- Bearing between a steel gripper jaw and its fixed, hardened pivot pin.
- Pin: 2.5 mm in diameter, passing right through.
- Jaw eye: 4.0 mm bore through 6.93 mm of steel, with 0.3 mm chamfers at both ends. The steel around it is down to 1.2 mm thick.
- The jaw runs in a slot with only 0.07 mm of side play, so nothing may stand out of the eye.
- Load: about 95 N across the pin when the jaw is blocked at its fingertip. The driving force acts 2.3 mm off the jaw's mid-plane and tries to tilt it.
- Motion: 20 degrees back and forth, 180 cycles a minute, greased at assembly.
- Quantity: 6,000 a year, two in each gripper.

Short, greased swings on a hard pin suit phosphor bronze, turned and reamed from bar.

The bush is 6.8 mm long, nearly the full depth of the eye. That length resists the tilt from the offset drive and still leaves 0.13 mm in hand, so neither end stands out of the jaw. Between its chamfers it bears over 6.4 mm, and 95 N / (2.54 x 6.4) gives 5.8 MPa on average, with more at the ends from the tilt.

The outside is ground to 4.008 mm, a press of 0.008 mm. A press of 0.016 mm is too heavy for the thin walls: reckoned as elastic rings, bush and eye then meet at about 130 MPa, which puts some 300 MPa of hoop tension in the 1.2 mm of steel and 440 MPa of compression at the bronze bore, about the yield of hard-drawn phosphor bronze or above it. Half the press halves these stresses, closes the bore by only 0.005 mm and still holds the bush against some 500 N endwise. So light a press needs close sizes: the outside is held to 0.002 mm either way, and the jaw's designer is asked to hold the 4.0 mm eye as closely. The press then lies between 0.004 and 0.012 mm: at the least it holds some 250 N, and at the most the bronze bore sees about 330 MPa. The bore is 2.54 mm before pressing, and the wall is 0.74 mm. Both ends have the same 0.2 mm chamfers, so it can go in either way round.

The model, in OpenSCAD:

```openscad
// Pivot bush.

$fn = 96;

PIVOT_D = 2.5;
EDGE_BREAK = 0.2;
// bronze bush and eye are ground, each within 0.002 either way, for a press fit that the thin walls bear
EYE_D = 4;
BUSH_L = 6.8;
BUSH_PRESS = 0.008;
PIN_PLAY = 0.04;

module bush() {
    r_out = (EYE_D + BUSH_PRESS) / 2;
    r_in = (PIVOT_D + PIN_PLAY) / 2;
    h = BUSH_L / 2;

    rotate_extrude()
        polygon([
            [r_in + EDGE_BREAK, -h],
            [r_out - EDGE_BREAK, -h],
            [r_out, -h + EDGE_BREAK],
            [r_out, h - EDGE_BREAK],
            [r_out - EDGE_BREAK, h],
            [r_in + EDGE_BREAK, h],
            [r_in, h - EDGE_BREAK],
            [r_in, -h + EDGE_BREAK]
        ]);
}

bush();
```
